A servo motor's rear bearing and its encoder share one support. Datum: the stator housing's rear face, z = 0, z rearward; seen from behind, y up.

- Housing: 62 mm square outside; bore 52 mm, 3 mm deep; steel tube ends at (±14.75, ±25.55). M3 bolts pass through with about 1000 N each.
- 2 mm dowel at (-27.3, -9.5), entering the housing.
- Bearing 6001 (28 × 8 mm), z = -1 to 7, must slide; a wave spring behind it is 1.2 mm high as fitted and pushes with 55 N. The shaft there is 11.6 mm.
- Encoder carrier: seat at z = 10.5, bore 20 mm, three M3 screws on a 41.4 mm circle at 30°, 150° and 270°; peg 1.9 mm, 2 mm long, at (0, -17).
- Cover: gasket face at z = 4, M3 screws at (±27, ±14.5); its screw tubes leave a 52.9 mm circle free.
- M5 screws pass the corners on a 70 mm circle.
- Load: 109 N across the bearing, at up to 93 °C.
- 50,000 a year.

Bearing, carrier and cover all take their position from this piece, so the seats are machined and the rest is cast. A380 suits that and carries earth between the bolts. It is turned from both sides, drilled, tapped, and painted only round its rim, so the contact with the tubes stays bare.

The bearing must slide, yet aluminium grows away from a steel ring: 28 × 11×10⁻⁶ × 73 K is about 0.02 mm at 93 °C. I add a groove for a 1.5 mm O-ring, which is squeezed by a sixth, keeps the loose ring from creeping and centres it under a light load. The full 109 N presses the ring against its seat: with 0.02 mm of play when cold and 0.02 mm of growth, it then lies about 0.02 mm off centre. The seat ends at z = 8.2, which leaves the spring its 1.2 mm.

The plate is 4 mm thick. A 52.4 mm platform on it centres the cover by its screw tubes. The hub rises to z = 10.5 with a 19.8 mm pilot, and three bosses beside it take the carrier's screws. A cored ring between hub and spigot thins the heavy middle.

The part in FreeCAD (millimetres):

```python
"""Rear bracket."""

import math
import FreeCAD as App
import Part
from FreeCAD import Vector

FLANGE_T = 7
FLANGE_STEP = 1.5
MOUNT_PCD = 70
CAST_DRAFT = 1
LEAD_IN = 0.4
BODY = 62
RELIEF_R, RELIEF_SLOPE, EDGE_R = 4.25, 25, 1.4
BODY_L = 70.5
BRACKET_T = 4
X_BODY_FRONT = -FLANGE_T - FLANGE_STEP
X_BODY_REAR = X_BODY_FRONT - BODY_L
TIE_PCD = 59
TIE_ANGLES = (60, 120, 240, 300)
M3_CLEAR = 3.4
SPIGOT_D, SPIGOT_PLAY, SPIGOT_WALL, SPIGOT_H = 52, 0.04, 2, 2.5  # the spigot is set in the housing's bore with liquid sealant
DOWEL_D = 2
DOWEL_AT = (27.3, -9.5)
DOWEL_SLIP = 2.1
REAR_OD = 28
X_REAR_BEARING = -86
SEAT_SLIP = 0.02
WAVE_FITTED = 1.2
CREEP_GROOVE_D = 30.5
CREEP_GROOVE_W = 2
CREEP_AT = 4.5
HUB_OD, HUB_FRONT, HUB_BORE, HUB_END = 33, 2, 12.2, 10.5
PLATFORM_D, PLATFORM_H, RECESS_DEPTH = 52.4, 2.5, 3
CARRIER_PILOT_D, CARRIER_PILOT_H, CARRIER_PLAY, BOSS_W = 20, 1.5, 0.2, 6.6
CARRIER_PCD = 41.4
CARRIER_ANGLES = (30, 150, 270)
CARRIER_PEG_AT = (0, -17)
CARRIER_PEG_L = 2
COVER_SCREW_AT = (27, 14.5)


def polar(radius, angle):
    return radius * math.cos(math.radians(angle)), radius * math.sin(math.radians(angle))


def rise(run, angle):
    return run * math.tan(math.radians(angle))


def four_ways(x, y):
    return [(x, y), (-x, y), (-x, -y), (x, -y)]


MOUNT_HOLES = four_ways(*polar(MOUNT_PCD / 2, 45))
TIE_HOLES = [polar(TIE_PCD / 2, a) for a in TIE_ANGLES]
COVER_HOLES = four_ways(*COVER_SCREW_AT)
CARRIER_HOLES = [polar(CARRIER_PCD / 2, a) for a in CARRIER_ANGLES]
BRACKET_DOWEL_AT = (-DOWEL_AT[0], DOWEL_AT[1])


def revolved(*corners):
    """A round shape from its half section, given as (radius, z) corners."""
    points = [Vector(r, 0, z) for r, z in corners]
    section = Part.Face(Part.makePolygon(points + points[:1]))
    return section.revolve(Vector(0, 0, 0), Vector(0, 0, 1), 360)


def line(a, b):
    return Part.LineSegment(a, b).toShape()


def arc(a, b, c):
    return Part.Arc(a, b, c).toShape()


def rounded(corners, z):
    """A closed wire at height z through (x, y, radius) corners."""
    points = [Vector(x, y, z) for x, y, _ in corners]
    arcs = []
    for i, p in enumerate(points):
        radius = corners[i][2]
        back = (points[i - 1] - p).normalize()
        ahead = (points[(i + 1) % len(points)] - p).normalize()
        half_angle = back.getAngle(ahead) / 2
        reach = radius / math.tan(half_angle)
        middle = (back + ahead).normalize() * (radius / math.sin(half_angle) - radius)
        arcs.append((p + back * reach, p + middle, p + ahead * reach))
    edges = []
    for i, points_on_arc in enumerate(arcs):
        edges.append(arc(*points_on_arc))
        edges.append(line(points_on_arc[2], arcs[(i + 1) % len(arcs)][0]))
    return Part.Wire(edges)


def outline(inset, z):
    """The motor's section at height z, drawn in by inset all round."""
    half, relief, bolt = BODY / 2 - inset, RELIEF_R + inset, MOUNT_HOLES[0][0]
    floor = lambda x: bolt - relief / math.cos(math.radians(RELIEF_SLOPE)) - rise(x - bolt, RELIEF_SLOPE)
    wall, edge = bolt - relief, EDGE_R - inset
    quarter = [(half, floor(half), edge), (wall, floor(wall), relief), (wall, half, edge)]
    side = quarter + [(-x, y, r) for x, y, r in reversed(quarter)]
    return rounded(side + [(-x, -y, r) for x, y, r in side], z)


def hub_outline(inset, z):
    """The hub with the carrier's three bosses at height z, drawn in by inset all round."""
    hub, boss, blend = HUB_OD / 2 + 0.3 - inset, BOSS_W / 2 - inset, 1 + inset
    reach = CARRIER_PCD / 2
    # Centre of the blend between hub and boss, with the boss along x
    cy = boss + blend
    cx = math.sqrt((hub + blend) ** 2 - cy ** 2)
    centre = Vector(cx, cy, 0)
    inward = centre * (-1 / centre.Length)
    on_hub = centre + inward * blend
    middle = centre + (inward + Vector(0, -1, 0)).normalize() * blend
    edges = []
    for angle in CARRIER_ANGLES:
        turn = App.Placement(Vector(0, 0, z), App.Rotation(Vector(0, 0, 1), angle))
        at = lambda x, y: turn.multVec(Vector(x, y, 0))
        edges += [
            arc(at(on_hub.x, -on_hub.y), at(middle.x, -middle.y), at(cx, -boss)),
            line(at(cx, -boss), at(reach, -boss)),
            arc(at(reach, -boss), at(reach + boss, 0), at(reach, boss)),
            line(at(reach, boss), at(cx, boss)),
            arc(at(cx, boss), at(middle.x, middle.y), at(on_hub.x, on_hub.y)),
        ]
        next_boss = App.Rotation(Vector(0, 0, 1), 120).multVec(Vector(on_hub.x, -on_hub.y, 0))
        edges.append(arc(at(on_hub.x, on_hub.y), at(*polar(hub, 60)), at(next_boss.x, next_boss.y)))
    return Part.Wire(edges)


def drafted(section, z, height, angle):
    """A prism of the section that starts at z and narrows by the angle."""
    return Part.makeLoft([section(0, z), section(rise(height, angle), z + height)], True, True)


def bracket_plate():
    """The rear bracket's plate with the platform that pilots the cover, the hub and the carrier's three bosses."""
    top = BRACKET_T + PLATFORM_H
    plate = drafted(outline, 0, BRACKET_T, CAST_DRAFT)
    rim = PLATFORM_D / 2 - rise(PLATFORM_H, 3)
    platform = revolved((0, BRACKET_T), (PLATFORM_D / 2, BRACKET_T), (rim, top - LEAD_IN), (rim - LEAD_IN, top), (0, top))
    hub = drafted(hub_outline, top, HUB_END - top, 3)
    plate = plate.fuse(platform).removeSplitter().fuse(hub).removeSplitter()
    foot = [e for e in plate.Edges if abs(e.CenterOfMass.z - top) < 0.01
            and math.hypot(e.Vertexes[0].X, e.Vertexes[0].Y) < rim - 2 * LEAD_IN]
    return plate.makeFillet(0.6, foot)


def bracket_recess():
    """The cored ring between hub and spigot."""
    height = SPIGOT_H + 1 + RECESS_DEPTH
    base = Vector(0, 0, -SPIGOT_H - 1)
    outer, inner = SPIGOT_D / 2 - SPIGOT_WALL + 0.2, HUB_OD / 2 - 0.2
    recess = Part.makeCone(outer, outer - rise(height, 3), height, base)
    recess = recess.cut(Part.makeCone(inner, inner + rise(height, 3), height, base))
    return recess.makeFillet(1, [e for e in recess.Edges if abs(e.CenterOfMass.z - RECESS_DEPTH) < 0.01])


WAVE_FLOOR = X_BODY_REAR - X_REAR_BEARING + WAVE_FITTED
RECESS_MIDDLE = (SPIGOT_D / 2 - SPIGOT_WALL + HUB_OD / 2) / 2

spigot, seat, pilot = (SPIGOT_D - SPIGOT_PLAY) / 2, (REAR_OD + SEAT_SLIP) / 2, (CARRIER_PILOT_D - CARRIER_PLAY) / 2
end = HUB_END + CARRIER_PILOT_H


def hole(x, y, radius):
    """A cylinder right through the bracket."""
    return Part.makeCylinder(radius, end + SPIGOT_H + 2, Vector(x, y, -SPIGOT_H - 1))


bracket = bracket_plate()
bracket = bracket.fuse(revolved((0, 0), (spigot, 0), (spigot, LEAD_IN - SPIGOT_H), (spigot - LEAD_IN, -SPIGOT_H), (RECESS_MIDDLE, -SPIGOT_H),
                                (RECESS_MIDDLE, -HUB_FRONT), (0, -HUB_FRONT)))
bracket = bracket.fuse(revolved((0, HUB_END), (pilot, HUB_END), (pilot, end - LEAD_IN), (pilot - LEAD_IN, end), (0, end)))
bracket = bracket.removeSplitter()
bracket = bracket.cut(bracket_recess())
# Sliding seat of the 6001, the wave spring's floor and the shaft's passage
bracket = bracket.cut(revolved((0, -HUB_FRONT), (seat + LEAD_IN, -HUB_FRONT), (seat, LEAD_IN - HUB_FRONT), (seat, WAVE_FLOOR), (HUB_BORE / 2, WAVE_FLOOR),
                               (HUB_BORE / 2, end), (0, end)))
# groove of the O-ring
bracket = bracket.cut(Part.makeCylinder(CREEP_GROOVE_D / 2, CREEP_GROOVE_W, Vector(0, 0, CREEP_AT - CREEP_GROOVE_W / 2)))
holes = [hole(x, y, M3_CLEAR / 2) for x, y in TIE_HOLES]
holes += [hole(x, y, 1.5) for x, y in COVER_HOLES + CARRIER_HOLES]  # tapped M3
holes.append(hole(*BRACKET_DOWEL_AT, DOWEL_D / 2))
holes.append(Part.makeCylinder(DOWEL_SLIP / 2, CARRIER_PEG_L + 0.5, Vector(*CARRIER_PEG_AT, HUB_END - CARRIER_PEG_L - 0.5)))
for tool in holes:
    bracket = bracket.cut(tool)

result = bracket.removeSplitter()
Part.show(result)
```
